A small roller runs over a cam and brakes an oven door as it closes. This part is the roller's axle, fixed in the two legs of a folded steel carrier.

- Roller: 6.8 mm long, bore 3.5 mm, free to turn.
- Legs: 1.2 mm thick, 13.0 mm over their outer faces. They must not be squeezed together.
- Two moving links cross beneath the axle, between roller and legs. Their edges come within 2.04 mm of its axis.
- The channel's walls are 10.5 mm from the middle on each side.
- Load on the roller: 310 N, at each opening and closing, for 20,000 cycles, greased, at up to 130 °C.

Yearly quantity: 300,000.

The links set the diameter: with 2.04 mm from axis to edge, a shank of 3.3 mm leaves about 0.4 mm of air. It also suits the roller's bore with 0.2 mm of play.

Is it strong enough? Taking the 310 N as a point load midway between the legs, the worst case, gives 155 × 5.9 / 3.53 = 260 MPa. 23MnB4 carries that unhardened, and so it can still be set.

So that setting doesn't squeeze the legs, the shank ends in a shoulder against the inside of one leg. A 2.5 mm tenon goes through that leg and is set. The 11.8 mm from head to shoulder match one leg plus the space between them.

Head and set end are 5 and 4 mm across and 1.2 mm high, so they end 2.8 mm short of the walls. The rivet is headed in two blows and blackened.

CAD program (OpenSCAD, mm):

```openscad
// Roller rivet.

$fn = 96;

PLAY = 0.2;  // of a pin in its punched hole, and beside a piece that turns
ARM_T = 4;
LATCH_T = 1;
PLUNGER_T = 1.2;
LINK_T = 1.5;
ROLLER_RIVET = [3.3, 2.5, 5, 4, 1.2];
ROLLER_W = ARM_T + 2 * (LATCH_T + 2 * PLAY);
LINKS_APART = ROLLER_W + 2 * PLAY;
PLUNGER_W = LINKS_APART + 2 * (LINK_T + PLAY + PLUNGER_T);
grip = PLUNGER_W;
near_wall = PLUNGER_T;

shank = ROLLER_RIVET[0];
tenon = ROLLER_RIVET[1];
head = ROLLER_RIVET[2];
tail = ROLLER_RIVET[3];
high = ROLLER_RIVET[4];

function arc(centre, r, from, to) =
    [for (a = [from : 360 / $fn : to]) centre + r * [cos(a), sin(a)]];

module rivet() {
    fillet = high / 2;
    end = grip / 2 + high;
    shoulder = grip / 2 - near_wall;

    rotate_extrude()
        polygon(concat(
            [[0, -end]],
            arc([head / 2 - fillet, fillet - end], fillet, -90, 0),
            [
                [head / 2, -grip / 2],
                [shank / 2, -grip / 2],
                [shank / 2, shoulder],
                [tenon / 2, shoulder],
                [tenon / 2, grip / 2],
                [tail / 2, grip / 2]
            ],
            arc([tail / 2 - fillet, end - fillet], fillet, 0, 90),
            [[0, end]]
        ));
}

rivet();
```
